A vacuum gripper hangs from a robot through a rotary air coupling, and this part joins coupling to gripper. Above, the coupling's face follows ISO 9409-1-50-4-M6: a 31.5 mm recess 6 mm deep, a 6 mm pin and four M6 screws on 50 mm, which are put in from below and run up through the coupling into the robot. Below, the gripper's tray has four 6.6 mm holes on 94 mm, at 45° to the pin and so in line with the coupling's screws, whose M6 screws also come from underneath. Ejectors on the tray stand 90 mm to either side of the centre. The gripper and its load weigh up to 19 kg and bend the part by up to 40 N m in a stop. The part adds to what the wrist lifts. 150 a year.

The two screw circles, 50 and 94 mm, are both reached from below, so the inner heads must disappear inside the part before the tray goes on. That makes it a cup with a flange.

The top is a disc, 72 mm across and 12 mm thick, with a 31.46 mm spigot for the recess, a reamed hole for the pin and four 6.6 mm holes. Below it a 63 mm bore, 14 mm deep, hides the M6 heads and saves weight. The foot is 110 mm across, well inside the ejectors, and 10 mm thick for four M6 threads right through.

The weakest section is the short 72 x 63 ring between disc and foot. At 40 N m it sees 40,000 / 15,200 = 2.6 MPa, so aluminium is ample. It is turned from 6061, drilled in a jig and anodised, and weighs about 0.3 kg.

CAD program (CadQuery, mm):

```python
"""Tool adapter."""

import cadquery as cq

LEAD = 0.5  # lead-in chamfer
SLIP = 0.04  # play of a pilot
CLEAR = {3: 3.4, 4: 4.5, 5: 5.5, 6: 6.6, 8: 9, 10: 11, 12: 13.5, 16: 18}


def circle_of(count, diameter, z, start=0):
    """Places on a bolt circle round z."""
    return cq.Workplane("XY", origin=(0, 0, z)).polarArray(diameter / 2, start, 360, count)


def reamed(x, d, depth):
    return (
        cq.Workplane("XZ", origin=(x, 0, 0))
        .polyline([(0, 0), (d / 2, 0), (d / 2, -depth), (0, -depth - 0.3 * d)])
        .close()
        .revolve(360, (0, 0), (0, 1))
    )


def turned(profile):
    """The solid of a closed profile of (radius, z) round z."""
    return cq.Workplane("XZ").polyline(profile).close().revolve(360, (0, 0), (0, 1))


ISO_RECESS = 31.5
ISO_PCD = 50
ISO_PIN = 6
ADAPTER_LENGTH, ADAPTER_D, ADAPTER_BORE, ADAPTER_TOP = 26, 72, 63, 12
ADAPTER_FOOT, ADAPTER_FOOT_T, ADAPTER_PCD = 110, 10, 94
ISO_PILOT = (ISO_RECESS - SLIP) / 2
ADAPTER_PROFILE = [(0, 5), (ISO_PILOT - LEAD, 5), (ISO_PILOT, 5 - LEAD), (ISO_PILOT, 0), (ADAPTER_D / 2 - 1, 0), (ADAPTER_D / 2, -1),
                   (ADAPTER_D / 2, ADAPTER_FOOT_T - ADAPTER_LENGTH), (ADAPTER_FOOT / 2, ADAPTER_FOOT_T - ADAPTER_LENGTH),
                   (ADAPTER_FOOT / 2, -ADAPTER_LENGTH), (ADAPTER_BORE / 2, -ADAPTER_LENGTH), (ADAPTER_BORE / 2, -ADAPTER_TOP), (0, -ADAPTER_TOP)]

screw_holes = circle_of(4, ISO_PCD, 0, 45).circle(CLEAR[6] / 2).extrude(-ADAPTER_TOP)
pin_hole = reamed(ISO_PCD / 2, ISO_PIN + SLIP, 7)
tapped_holes = circle_of(4, ADAPTER_PCD, -ADAPTER_LENGTH, 45).circle(6 / 2).extrude(ADAPTER_FOOT_T)  # M6

adapter = turned(ADAPTER_PROFILE).cut(screw_holes).cut(pin_hole).cut(tapped_holes)

result = adapter
```
